This is the thigh bone of a humanoid robot: it joins the hip's turning drive to the knee and carries the knee's screw drive. 40 a year, indoors, behind a cover.

Datum: the knee axis, at the leg's mid-plane.
- Hip drive: axis vertical, 14 mm ahead. Its body is 80 mm in diameter and hangs from a flange face 225 mm up to 151 mm up. Six M4 screws and two 3 mm dowels on a 73 mm circle. The next link turns from 232 mm up.
- Knee: two ball bearings 17 × 35 × 10, outer faces 76 mm apart. The shin between them is 28 mm wide.
- Screw drive: swings on 8 mm pins in flanged bushes with a 10 mm seat, 60 mm ahead and 116 up; it is 74 mm wide there.
- Cover screws M2.5 on both sides: 14 ahead and 215 up; 7.5 ahead and 86 up.
- Knee cap: two 3 mm dowels a side, 12 mm either way and 19 up.
- Peak loads: 222 N m at the knee, 3.7 kN at the screw drive.

The screw drive has to swing inside the thigh, so the frame is two cheeks under a ring, milled in one piece from 7075-T6. Bolted cheeks would put joints between the knee bores and the hip ring, which have to stay in line.

The cheeks step in as their contents get narrower. Their inner faces are 94 mm apart round the hip drive, 76 at the screw drive and 54 at the knee. They are 7 mm thick, and 11 at the knee to take a 10 mm bearing and a 1 mm shoulder. A 6 mm web, 50 mm high, ties them together behind the screw drive.

Each cheek has a window beside the hip drive. The strips left there are about 69 mm apart, so 222 N m puts 3.2 kN on the rear pair. At about 13 × 7 mm each, that is some 18 MPa of direct stress.

The hip ring is 6.5 mm thick and stops 0.5 mm short of the next link.

The model, in CadQuery:

```python
"""Thigh frame. The origin is on the floor under the hip drive's axis, z is up and -y is ahead; the knee axis lies at y = 14, z = 560."""

import math
import cadquery as cq

HIP_ROLL_Z = 857
KNEE_Y, KNEE_Z = 14, 560  # the axis lies behind the middle of the cap, so that calf and thigh clear each other
KNEE_END_R = 24
KNEE_PEG = (12, 19)
THIGH_POSTS = ((0, 775), (6.5, 646))
CLEAR = {2: 2.4, 2.5: 2.9, 3: 3.4, 4: 4.5, 5: 5.5, 6: 6.6, 8: 9}
HEAD_D = {2: 3.8, 2.5: 4.5, 3: 5.5, 4: 7, 5: 8.5, 6: 10, 8: 13}
PLAY = 0.04
RING, RING_GAP = 6.5, 0.5  # a link's mounting ring, and its gap to the next link
DOWEL_D = 3  # ISO 2338

# the medium drive, which the ring carries
SCREWS, MOUNT_PCD, MOUNT_M, ROLLER_BORE = 6, 73, 4, 50
RING_BORE, RING_R = ROLLER_BORE + 9, MOUNT_PCD / 2 + MOUNT_M + 1

HIP_YOKE_DROP = 65
THIGH_TOP = HIP_ROLL_Z - HIP_YOKE_DROP
THIGH_WEB, THIGH_WAIST, KNEE_EAR = (47, 54), (38, 45), (27, 38)  # inner and outer faces
TRUNNION = (-46, KNEE_Z + 116)
BUSH_SEAT = 10
POST_D = 2.5


def outline(plane, *corners):
    """A polygon of corners (u, v) or (u, v, radius)."""
    points, runs = [cq.Vector(c[0], c[1]) for c in corners], []
    for k, (c, p) in enumerate(zip(corners, points)):
        if len(c) < 3:
            runs.append([(p.x, p.y)])
            continue
        a, b = (points[k - 1] - p).normalized(), (points[(k + 1) % len(points)] - p).normalized()
        half = math.acos(a.dot(b)) / 2
        run = (p + a * (c[2] / math.tan(half)), p + (a + b).normalized() * (c[2] / math.sin(half) - c[2]), p + b * (c[2] / math.tan(half)))
        runs.append([(v.x, v.y) for v in run])
    return closed(plane, runs)


def closed(plane, runs):
    """Points and three-point arcs, joined by lines."""
    wire = plane.moveTo(*runs[0][0])
    for k, run in enumerate(runs):
        if k:
            wire = wire.lineTo(*run[0])
        if len(run) > 1:
            wire = wire.threePointArc(run[1], run[2])
    return wire.close()


def hull(plane, *circles):
    """The outline that a string takes round circles (u, v, radius), given anticlockwise; a negative radius is a hollow."""
    def normal(a, b):
        return math.atan2(b[1] - a[1], b[0] - a[0]) - math.acos((a[2] - b[2]) / math.dist(a[:2], b[:2]))
    runs = []
    for k, c in enumerate(circles):
        start = normal(circles[k - 1], c)
        sweep = (normal(c, circles[(k + 1) % len(circles)]) - start) % math.copysign(math.tau, c[2])
        runs.append([(c[0] + c[2] * math.cos(start + sweep * t), c[1] + c[2] * math.sin(start + sweep * t)) for t in ((0, 0.5, 1) if c[2] else (0,))])
    return closed(plane, runs)


def both(half):
    """A symmetric run of points, from its half at u >= 0."""
    return [(-p[0], *p[1:]) for p in half[::-1] if p[0]] + list(half)


def side(x):
    """A workplane of (y, z) at x, which extrudes toward +x."""
    return cq.Workplane("YZ", origin=(x, 0, 0))


def front(y):
    """A workplane of (x, z) at y; a negative extrusion runs toward +y."""
    return cq.Workplane("XZ", origin=(0, y, 0))


KNEE_BEARING = (17, 35, 10)  # 6003

roof, r, end = THIGH_TOP - RING_GAP, RING_R, KNEE_Z - KNEE_END_R
(a, b), (c, d), (e, f) = THIGH_WEB, THIGH_WAIST, KNEE_EAR
fork, upper = ((e, end - 1), (e, 608), (c, 628, 7)), ((c, 700), (a, 718, 7), (a, roof - RING, 6.5))

thigh = hull(side(-b), (KNEE_Y, KNEE_Z, KNEE_END_R), (124, 660, -100), (r - 10, roof - 20, 10), (r, roof, 0), (-r, roof, 0), (*TRUNNION, 13)).extrude(2 * b)
thigh = thigh.intersect(outline(front(-60), *both(((f, end - 1), (f, 612, 7), (d, 628), (d, 694, 7), (b, 712), (b, roof)))).extrude(-120))
for y, deep in ((-60, 71), (17, 40)):
    thigh = thigh.cut(outline(front(y), *both(fork + upper)).extrude(-deep))
thigh = thigh.cut(outline(front(0), *both((*fork, (c, 640, 7)))).extrude(-30))  # leaves a web that ties the two cheeks
thigh = thigh.cut(outline(front(0), *both(((c, 690, 7), *upper))).extrude(-30))
thigh = thigh.cut(outline(side(-b), (-30, 722, 9), (22, 722, 9), (24, 764, 9), (-28, 764, 9)).extrude(2 * b))
thigh = thigh.cut(hull(side(-b), (-9, 644, 9), (-9, 680, 13)).extrude(2 * b))

# mounting ring: opening, counterbored screw holes and dowels
ring = cq.Workplane("XY", origin=(0, 0, roof))
thigh = thigh.cut(ring.circle(RING_BORE / 2).extrude(-RING - 1))
screws = ring.polarArray(MOUNT_PCD / 2, 180 / SCREWS, 360, SCREWS)
thigh = thigh.cut(screws.circle(CLEAR[MOUNT_M] / 2).extrude(-RING))
thigh = thigh.cut(screws.circle((HEAD_D[MOUNT_M] + 0.5) / 2).extrude(-MOUNT_M - 0.2))
thigh = thigh.cut(ring.pushPoints([(MOUNT_PCD / 2, 0), (-MOUNT_PCD / 2, 0)]).circle((DOWEL_D + PLAY) / 2).extrude(-RING))

# holes through both cheeks
thigh = thigh.cut(side(-b).pushPoints([TRUNNION]).circle(BUSH_SEAT / 2).extrude(2 * b))
thigh = thigh.cut(side(-b).pushPoints(THIGH_POSTS).circle(POST_D / 2).extrude(2 * b))
thigh = thigh.cut(side(-b).pushPoints([(KNEE_Y, KNEE_Z)]).circle(30 / 2).extrude(2 * b))

# bearing seats and pegs in the knee's ears
for way in (1, -1):
    ear = cq.Workplane("YZ", origin=(way * f, KNEE_Y, KNEE_Z))
    thigh = thigh.cut(ear.circle(KNEE_BEARING[1] / 2).extrude(-way * KNEE_BEARING[2]))
    thigh = thigh.cut(ear.pushPoints(both((KNEE_PEG,))).circle(DOWEL_D / 2).extrude(-way * 7))

result = thigh
```
